- Holds the ends of a moving hose loop in a sliding gripper, so that the loop rolls and the lines do not creep. Four per gripper, 400 a year.
- Lines: two air tubes of 4 mm outside and 2.5 bore, with one 2.5 mm lead between them. Centres at -3.5, 0 and +3.5 mm from the clip's middle, all lying against the mounting face.
- Mounting face: flat steel 4 mm thick, overhead, with two M4 threads 10 mm either side of the middle.
- The lines are laid in place first, then the clip closes over them.
- It must grip the tubes without choking them.
- Indoors, dusty, constant small movement.

Three lines of two sizes, all touching the same face, call for a stepped groove. PA12 powder printing makes that directly, without a mould for 400 pieces.

The clip is 30 x 10 x 6 mm. Its groove is 3.7 mm deep over the tubes and 2.2 mm over the lead, in each case 0.3 mm less than the line. Screwed down, it pinches every line by that amount, which holds it while leaving most of the 2.5 mm bore open. At this spacing the three channels run into one another, so there are no thin walls between them to break.

About 2 mm of material remains between the groove and each 4.5 mm screw hole. An M4 x 10 screw passes the 6 mm body and uses the full 4 mm of thread behind it.

The part in build123d (millimetres):

```python
"""Tube clip. Grips two tubes and a lead at each end of a rolling loop. The overhead mounting face is z = 0, and z points down from it."""

from build123d import *

CLEAR = {3: 3.4, 4: 4.5, 5: 5.5, 6: 6.6}
LANE_Y, LANE_D = (-3.5, 0, 3.5), (4, 2.5, 4)
CLIP_W = 10
CLIP_LEN = 30
CLIP_H = 6
CLIP_PITCH = 20
CLIP_SQUEEZE = 0.3


def block(xs, ys, zs, mode=Mode.ADD):
    with Locations([(min(xs), min(ys), min(zs))]):
        Box(abs(xs[1] - xs[0]), abs(ys[1] - ys[0]), abs(zs[1] - zs[0]), align=Align.MIN, mode=mode)


with BuildPart() as part:
    with BuildSketch():
        RectangleRounded(CLIP_W, CLIP_LEN, 2)
    extrude(amount=CLIP_H)
    for y, d in zip(LANE_Y, LANE_D):
        block((-CLIP_W, CLIP_W), (y - d / 2 - 0.2, y + d / 2 + 0.2), (0, d - CLIP_SQUEEZE), Mode.SUBTRACT)
    with GridLocations(0, CLIP_PITCH, 1, 2):
        Hole(CLEAR[4] / 2)

result = part.part
```
